Could you draw the spindle that a glass lifter's suction frame turns on? x = 0 is the rear face of the frame's main bar, positive toward the glass.

The bar is a steel box 30 mm deep with a 36 mm hole through both walls. Behind it lies a 2 mm sheet with a 50.6 mm hole. The glass surface is at x = 64 and nothing may come nearer to it than 20 mm.

To the rear, the spindle turns in two bronze bushes of 30 mm bore, 35 mm long, in a hub from x = −112 to −10. The frame must not slide forward out of the hub: a 46 mm washer with an M12 bolt will be fitted on your rear end. The pane weighs 300 kg and is turned by hand, now and then. 60 a year.

The spindle is fixed in the frame and turns in the hub, so it has a welded end and a running end, turned from one piece of S355.

The journal is 29.95 mm, a running fit in the bushes, and ends at x = −112.3. The washer therefore clamps on the spindle and leaves the hub 0.3 mm of play. The end is tapped M12, 22 mm deep.

A 50 mm collar from x = −10 to 0 is the thrust face against the hub. It passes through the sheet's hole and seats on the bar. In front of it, a 35.8 mm spigot goes through both walls of the bar and stands out 6 mm for a weld, 28 mm short of the glass.

Bending is greatest at the middle of the front bush, x = −27.5. The weight acts at the middle of the pane's thickness, which the brief leaves open; I took 40 mm, so x = 84: 2.94 kN × 111.5 mm = 328 N·m, or 124 MPa in the journal, under two fifths of the yield.

The part in CadQuery (millimetres):

```python
"""Hub spindle. z is the lifter's x."""

import cadquery as cq

PITCH = 1.75  # M12, ISO 261 coarse
RUN = 0.05
PIN_D = 30
PLATE_X = -2
PLATE_T = 2
ARM = 30
BAR_HOLE = 36
HUB_X = (-112, -10)

d, seat = PIN_D - RUN, PLATE_X + PLATE_T
end = HUB_X[0] - 0.3

pin = cq.Workplane("XY", origin=(0, 0, end)).circle(d / 2).extrude(HUB_X[1] - end).faces("<Z").chamfer(1.5)
flange = cq.Workplane("XY", origin=(0, 0, HUB_X[1])).circle(50 / 2).extrude(seat - HUB_X[1]).faces("<Z").chamfer(0.5)
spigot = cq.Workplane("XY", origin=(0, 0, seat)).circle((BAR_HOLE - 0.2) / 2).extrude(ARM + 6).faces(">Z").chamfer(1)

# Blind M12 thread, drilled three pitches deeper.
result = (
    pin.union(flange)
    .union(spigot)
    .faces("<Z")
    .workplane(origin=(0, 0, end))
    .cboreHole(12 - PITCH, 12, 22, depth=22 + 3 * PITCH)
)
```
